Wires are threaded through the open back of a toy robot's pelvis; this cover then closes it, and comes off again for repair. All sizes are in mm from the middle of the pelvis's left-to-right axis.

- Pelvis surface, to be continued: a barrel of radius 29.5 at the middle, 28.5 at 14 to each side and 26.9 at 21.4.
- Opening, measured 27 behind the axis: bottom edge 8.0 below it, 7.6 below at 12 to each side. From there the sides run out to 21.4 at the flat top, 8.6 above. All but the top edge close inwards by 10°.
- Anchor: a post from the front cover ends 12.0 ahead of the axis and 3.3 above. It has a spigot 4.6 across and 1.4 long, with a 2.05 pilot hole. Nothing else fastens the front cover, whose own opening closes inwards too: the screw holds the two covers to each other, and the front one is loose while this one is off.
- Keep clear of the hip sleeves, 10.8 across, centred 2 behind and 7 below, and of a cross boss, 8.3 across, centred 2.5 behind and 12 above.
- It must hold against a 70 N pull. 100,000 a year.

The only anchor lies deep inside, 41 mm from the outer skin, so the cover is a shell with one long hollow post. It is injection moulded in ABS, with a 2.2 mm wall that continues the barrel.

The post must pass between the hip sleeves and the cross boss, which leave about 9.4 mm. It is 7.6 mm across at its tip and widens to about 8.4 mm at the skin, which leaves at least 0.6 mm on either side.

A socket in its tip, 4.7 mm across, drops over the spigot. The screw's head sits only 3.5 mm from that joint, at the bottom of a deep counterbore. A common 2.6 × 10 mm screw then holds in 6.5 mm of the front post; a shallow counterbore would need a screw over 40 mm long.

One screw can't stop the cover from turning. The opening's edges do that, with about 0.1 mm at the sides and the bottom, and their 10° slope guides the cover in.

The model, in build123d:

```python
"""Pelvis rear cover. +y is ahead and +z up; the pelvis's axis lies at y = -2, z = 193."""

import math
from functools import cache
from build123d import *

WALL, DRAFT, PIN_DRAFT = 2.2, 1.2, 0.6
FRONT = Vector(0, 1, 0)
BACK = Vector(0, -1, 0)
OUT = Vector(1, 0, 0)
SCREW_D = 2.6
CLEAR_D = 2.8
SPIGOT_D = 4.6
SPIGOT_H = 1.5
WELL_D, WELL_BOSS_D, WELL_FLOOR = 5.3, 8.2, 3.5
SHELL_FLOAT = 0.25  # large shells shrink unequally: away from the spigot that locates them, a peg or screw may stand this far off its hole
PELVIS_X, PELVIS_R, PELVIS_END_R, PELVIS_AXIS, PELVIS_TOP = 28.7, 29.5, 25, (-2, 193), 201.6
PELVIS_REAR_PANEL = [(0, 185, 0), (12, 185.4, 0), (21.5, 201.6, 0)]
PELVIS_FRONT_PANEL = [(0, 175.5, 18), (15.8, 180.5, 12), (20, 201.6, 0)]
PANEL_TAPER, PELVIS_SCREW_Z = 10, 196.3
COVER_JOINT_Y = 10


def tan(degrees):
    return math.tan(math.radians(degrees))


def spot(way, u, z, h=0):
    return way * h + (Vector(u, 0, z) if way.Y else Vector(0, u, z))


def both_sides(half):
    """A whole outline from its right half."""
    return [*half, *((-u, *rest) for u, *rest in reversed(half) if u)]


def oblong(u0, u1, z0, z1, radius=0):
    return [(u0, z0, radius), (u1, z0, radius), (u1, z1, radius), (u0, z1, radius)]


def ring(points, radii):
    """A closed wire through the points, each corner rounded by its radius."""
    stops = []
    for a, b, c, radius in zip(points[-1:] + points, points, points[1:] + points[:1], radii):
        back, on = (a - b).normalized(), (c - b).normalized()
        half = math.radians(back.get_angle(on)) / 2
        run = min(radius / math.tan(half), 0.49 * (a - b).length, 0.49 * (c - b).length)
        rise = run * math.tan(half) * (1 / math.sin(half) - 1)
        stops.append((b + back * run, b + (back + on).normalized() * rise, b + on * run) if radius else (b,))
    arcs = [Edge.make_three_point_arc(*stop) if len(stop) > 1 else None for stop in stops]
    lines = [Edge.make_line(stop[-1], after[0]) for stop, after in zip(stops, stops[1:] + stops[:1])]
    return Wire([edge for pair in zip(arcs, lines) for edge in pair if edge])


def grown(corners, by):
    """The outline (u, v, radius) with each side moved outward."""
    around = list(zip(corners[-1:] + corners, corners, corners[1:] + corners[:1]))
    turn, out = math.copysign(1, sum(b[0] * c[1] - c[0] * b[1] for _, b, c in around)), []
    for a, b, c in around:
        m, n = (Vector(q[1] - p[1], p[0] - q[0]).normalized() * turn for p, q in ((a, b), (b, c)))
        shift = (m + n) * (by / (1 + m.dot(n)))
        out.append((b[0] + shift.X, b[1] + shift.Y, b[2] and max(b[2] + by * math.copysign(1, m.cross(n).Z * turn), 0.3)))
    return out


def prism(way, corners, low, high, grow=0, draft=DRAFT, true_at=None):
    """A drafted extrusion from h = low to high. It narrows along the pull; with a negative draft it widens."""
    ends = [(h, grown(corners, grow - (h - (low if true_at is None else true_at)) * tan(draft))) for h in (low, high)]
    return Solid.make_loft([ring([spot(way, u, z, h) for u, z, _ in end], [c[2] for c in end]) for h, end in ends], ruled=True)


def post(way, u, z, d, low, high, draft=PIN_DRAFT):
    """A round prism, d across at its low end."""
    base, radius = Plane(spot(way, u, z, low), x_dir=spot(way, 0.6, 0.8), z_dir=way), d / 2
    return Solid.make_cone(radius, radius - (high - low) * tan(draft), high - low, base) if draft else Solid.make_cylinder(radius, high - low, base)


def spun(profile, at, along, across):
    """The profile (radius, height, corner radius) turned about an axis."""
    at, along, across = Vector(at), Vector(along), Vector(across)
    return Solid.revolve(Face(ring([at + across * r + along * h for r, h, _ in profile], [c[2] for c in profile])), 360, Axis(at, along))


def turned(way, u, z, profile):
    return spun(profile, spot(way, u, z), way, spot(way, 0.6, 0.8))


def well(way, u, z, low=0, locates=True):
    """Socket for the spigot, clearance hole and the counterbore in which the screw's head sits. One that doesn't locate has a coarse hole and no socket."""
    socket, coarse, floor = SPIGOT_D / 2 + 0.05, SCREW_D / 2 + SHELL_FLOAT, low + WELL_FLOOR
    hole = [(socket, low - 1, 0), (socket, low + SPIGOT_H, 0), (CLEAR_D / 2, low + SPIGOT_H, 0), (CLEAR_D / 2, floor, 0)] if locates else [(coarse, low - 1, 0), (coarse, floor, 0)]
    return turned(way, u, z, [(0, low - 1, 0), *hole, (WELL_D / 2, floor, 0), (WELL_D / 2 + 70 * tan(PIN_DRAFT), floor + 70, 0), (0, floor + 70, 0)])


def both_ways(way, corners, high, draft=DRAFT):
    """A prism that is drafted to each side of the parting plane."""
    return prism(way, corners, 0, high, draft=draft).fuse(prism(-way, corners, 0, high, draft=draft)).clean()


@cache
def pelvis_barrel(inset):
    end, crown = PELVIS_X - inset, PELVIS_R - inset
    profile = [(0, -end, 0), (PELVIS_END_R - inset, -end, 2.5 - inset * 0.9), (crown - 0.6, -14, 70), (crown, 0, 0), (crown - 0.6, 14, 70), (PELVIS_END_R - inset, end, 2.5 - inset * 0.9), (0, end, 0)]
    return spun(profile, (0, *PELVIS_AXIS), OUT, (0, 0, 1))


def pelvis_windows(grow=0):
    """The rear and the front cover's seats, which narrow inward."""
    return [prism(way, both_sides(panel), 14, 40, grow, -PANEL_TAPER, 29) & both_ways(OUT, oblong(-50, 50, 100, PELVIS_TOP + grow), 40, PIN_DRAFT)
            for way, panel in ((BACK, [*PELVIS_REAR_PANEL[:2], (24.5, 207, 0)]), (FRONT, [*PELVIS_FRONT_PANEL[:2], (21.2, 207, 0)]))]


with BuildPart() as cover:
    add(pelvis_barrel(0) & pelvis_windows(-0.05)[0])
    add(pelvis_barrel(WALL), mode=Mode.SUBTRACT)
    add(post(BACK, 0, PELVIS_SCREW_Z, WELL_BOSS_D - 0.6, -COVER_JOINT_Y, PELVIS_R - PELVIS_AXIS[0] - 1.3, -PIN_DRAFT))
    add(well(BACK, 0, PELVIS_SCREW_Z, -COVER_JOINT_Y), mode=Mode.SUBTRACT)

result = cover.part
```
